Guests reaching for the lower tray of a serving robot see the underside of the upper level, which needs a clean cover over its structure and leads. With the datum on the robot's axis at the underside of a 4 mm deck, y forward, 3.5 mm screws come down through that deck at (±96, 138) and (±158, −58); two steel bars, 8 mm wide, run under it at x = ±72 as far as y = 105 and reach z = −20. The pan meets an upper cover at radius 210, z = −6, and neck covers along a straight line at y = −126, while glasses of 140 mm stand on a tray 217 mm below the datum. It bears only its own weight and knocks from below; 3,000 a year are required.

The pan only hides and protects, so it is a shallow PC-ABS dish with 2.5 mm walls. Its outside floor is at z = −26, about as high as the bars allow, which leaves 191 mm above the tray for glasses.

A large flat floor would warp and drum, so low ribs, 1.5 mm thick and 3 mm high, cross it in a grid. They end 0.5 mm below the steel bars. A 14 mm radius rounds the lower edge where hands and glasses meet it.

Four bosses, 7 mm across at the top, reach up to the deck. The screws form their own threads in cored holes, and their heads are above the deck, so none shows from below. The bosses themselves could show, though: at their feet their walls are 2.6 mm thick, as thick as the floor. On a plain floor the plastic would be 3.2 mm thick where they meet, and leave sink marks on the underside. So a groove 2 mm wide and 0.8 mm deep runs round each foot on the inside, and the screw hole goes down as far. That leaves 2.7 mm, no more than a wall of the usual 60% of the floor would, and a fine texture on the outside, about 0.01 mm deep, hides what is left. The wall leans out by about 1.6 degrees and the bosses taper, for a mould that opens straight up and down. Upright ribs and rear ends of the wall would drag in it, so both have 0.5 degrees of draft. That narrows the ribs' tops to about 1.45 mm, and opens the seam to the neck covers by 0.17 mm at the top of the wall, but not on the underside, where guests look. The rear is cut straight for the neck covers, and the gate goes on that edge.

CAD program (CadQuery, mm):

```python
"""Carrier pan, drawn where it sits in the robot: z counts from the ground, and the underside of the deck is at z = 1003."""

import math
import cadquery as cq

THIN = 2.5  # small covers and trays
GAP = 0.25  # each cover stands this far back from a seam
FAR = 300  # beyond the body's radius
BODY_R = 210
SHOULDER_Y = -126
CARRIER_Z, CARRIER_SEAM, CARRIER_ROUND = 977, 997, 14
TOP_Z = 1007
TOP_T = 4
PILOT_D = 2.8
BOSS_D = 7
FOOT_D, FOOT_DEPTH = 12, 0.8  # each boss stands in a recess of the floor, which leaves a groove round it, against sink marks
DRAFT = 0.5  # of the ribs and the cut rear


def slope(degrees):
    return math.tan(math.radians(degrees))


def polar(radius, degrees):
    """A place in plan: the angle runs from the front toward the right."""
    return radius * math.sin(math.radians(degrees)), radius * math.cos(math.radians(degrees))


def both(*places):
    """Places on the right, and their twins on the left."""
    return [(side * x, y) for side in (-1, 1) for x, y in places]


PAN_BOSSES = both(polar(168, 35), polar(168, 110))


def rods(z, way, d, length, draft):
    """A round bar at each boss, from a height up (way 1) or down (way -1); it widens on its way."""
    bar = cq.Solid.makeCone(d / 2, d / 2 + length * slope(draft), length, cq.Vector(0, 0, 0), cq.Vector(0, 0, way))
    return cq.Workplane("XY", origin=(0, 0, z)).pushPoints(PAN_BOSSES).eachpoint(lambda loc: bar.moved(loc))


def pan_skin(inset=0):
    r, z = BODY_R - inset, CARRIER_Z + inset
    return (
        cq.Workplane("XZ")
        .polyline([(0, z), (r - 0.7, z), (r + 1, z + 60), (0, z + 60)])
        .close()
        .revolve(360, (0, 0, 0), (0, 1, 0))
        .faces("<Z")
        .edges("%CIRCLE")
        .fillet(CARRIER_ROUND - inset)
    )


def make_carrier_pan():
    top, foot = TOP_Z - TOP_T, CARRIER_Z + THIN - FOOT_DEPTH
    below_seam = cq.Workplane("XY").box(2 * FAR, 2 * FAR, CARRIER_SEAM - GAP, centered=(True, True, False))
    before_rear = (
        cq.Workplane("XY")
        .box(2 * FAR, 2 * FAR, 2 * FAR, centered=(True, False, True))
        .rotate((0, 0, 0), (1, 0, 0), -DRAFT)  # the rear leans forward, for draft
        .translate((0, SHOULDER_Y + GAP, CARRIER_Z))
    )
    pan = (
        pan_skin()  # the mould gives its outside a fine texture
        .cut(pan_skin(THIN))
        .intersect(below_seam)
        .intersect(before_rear)
        .cut(rods(foot, 1, FOOT_D, 2, 1))
        .union(rods(top, -1, BOSS_D, top - CARRIER_Z - 1, 1))
    )
    # low ribs keep the floor flat
    floor = cq.Workplane("XY", origin=(0, 0, CARRIER_Z + THIN))
    pan = pan.union(floor.rarray(1, 75, 1, 3).rect(300, 1.5).extrude(3, taper=DRAFT))
    pan = pan.union(floor.rarray(220, 1, 2, 1).rect(1.5, 230).extrude(3, taper=DRAFT))
    # cored pilot holes for 3.5 thread-forming screws
    return pan.cut(rods(foot, 1, PILOT_D - 0.2, top - foot + 0.5, 0.5))


result = make_carrier_pan()
```
